A therapy glove kit travels in a card carton. The top 40 mm of its packing insert is a stack of four like sheets, glued onto others. Design that sheet. Datum: carton centre, x to the right, y to the back.

- The carton is 348 × 276 mm inside. Lid flaps drop down both side walls and the front wall; leave at least 2.5 mm at each side, and 4 mm at the front, where the flap passes behind the heads of the carton's handle.
- Sheets below already have two pockets, which must stay open: x −162 to −34, y −124 to 122 for the glove; x −19 to 135, y 9 to 121 for a second glove.
- Also hold a pump unit, 120 × 78 mm with 15 mm corners, and a spiked ball of 60 mm. Both rest on the sheet below.
- People with weak hands must be able to lift both out.
- 120,000 sheets a year.

The sheet has to clear the lid's flaps, continue two pockets and add two more. I die-cut it from 10 mm foam, a thickness that a steel rule can cut.

At 342 × 270 mm it leaves 3 mm at each side wall. Set 1.5 mm back from the centre, it leaves 4.5 mm at the front.

The unit's pocket is 121 × 79 mm, half a millimetre loose all round, and is turned 1.5°. The ball's is 65 mm across. For weak hands, each has two round finger notches. A fingertip is about 15 mm thick, so all four are 28 mm circles that leave 15 mm, centred 40 mm from the unit's middle and 31 mm from the ball's. Shallower notches, 9.5 mm beyond the long sides of the unit's pocket and 4.5 mm beyond the rim of the ball's, would leave only 10 mm beside the unit and 7 mm beside the ball: 5 and 8 mm too little.

I place the unit and the ball in front of the second glove, which keeps every wall between pockets and edges at 9 mm or more. There is also an 18 mm wide slot, open at the back right corner.

The model, in CadQuery:

```python
"""Upper foam."""

import cadquery as cq

FOAM_W, FOAM_D, FOAM_Y = 342, 270, 1.5  # leaves slots for the lid's wings and tuck
UPPER_T = 10
GLOVE_POCKET = (-162, -124, -34, 122)  # x0, y0, x1, y1
MIRROR_POCKET = (-19, 9, 135, 121)
SPARE_SLOT = (153, 11)
BALL_AT = (126, -64)
BALL_POCKET_D = 65
UNIT_AT, UNIT_YAW = (29.5, -62.5), 1.5
UNIT_L = 120
UNIT_W = 78
UNIT_R = 15


def foam_layer(pockets, thickness):
    """The base has no pocket, the lower layers only the glove's, the middle ones the mirror glove's too, the upper ones all."""
    layer = cq.Workplane("XY").center(0, FOAM_Y).rect(FOAM_W, FOAM_D).extrude(thickness)
    for x0, y0, x1, y1 in [GLOVE_POCKET, MIRROR_POCKET, (*SPARE_SLOT, FOAM_W, FOAM_D)][:pockets]:
        layer = layer.cut(
            cq.Workplane("XY")
            .center((x0 + x1) / 2, (y0 + y1) / 2)
            .rect(x1 - x0, y1 - y0)
            .extrude(thickness)
        )
    if pockets > 2:
        unit = (
            cq.Workplane("XY")
            .rect(UNIT_W + 1, UNIT_L + 1)
            .extrude(thickness)
            .edges("|Z")
            .fillet(UNIT_R)
        )
        notches = (  # finger notches leave 15 beside unit and ball
            cq.Workplane("XY")
            .pushPoints([(x * (UNIT_W / 2 + 1), 0) for x in (-1, 1)])
            .circle(14)
            .extrude(thickness)
        )
        unit = unit.union(notches).rotate((0, 0, 0), (0, 0, 1), UNIT_YAW).translate((*UNIT_AT, 0))
        ball = (
            cq.Workplane("XY", origin=(*BALL_AT, 0))
            .circle(BALL_POCKET_D / 2)
            .extrude(thickness)
            .pushPoints([(0, y * (BALL_POCKET_D / 2 - 1.5)) for y in (-1, 1)])
            .circle(14)
            .extrude(thickness)
        ) if False else (
            cq.Workplane("XY", origin=(*BALL_AT, 0))
            .circle(BALL_POCKET_D / 2)
            .extrude(thickness)
            .union(
                cq.Workplane("XY", origin=(*BALL_AT, 0))
                .pushPoints([(0, y * (BALL_POCKET_D / 2 - 1.5)) for y in (-1, 1)])
                .circle(14)
                .extrude(thickness)
            )
        )
        layer = layer.cut(unit).cut(ball)
    return layer


pockets = 3
thickness = UPPER_T

result = foam_layer(pockets, thickness)
```
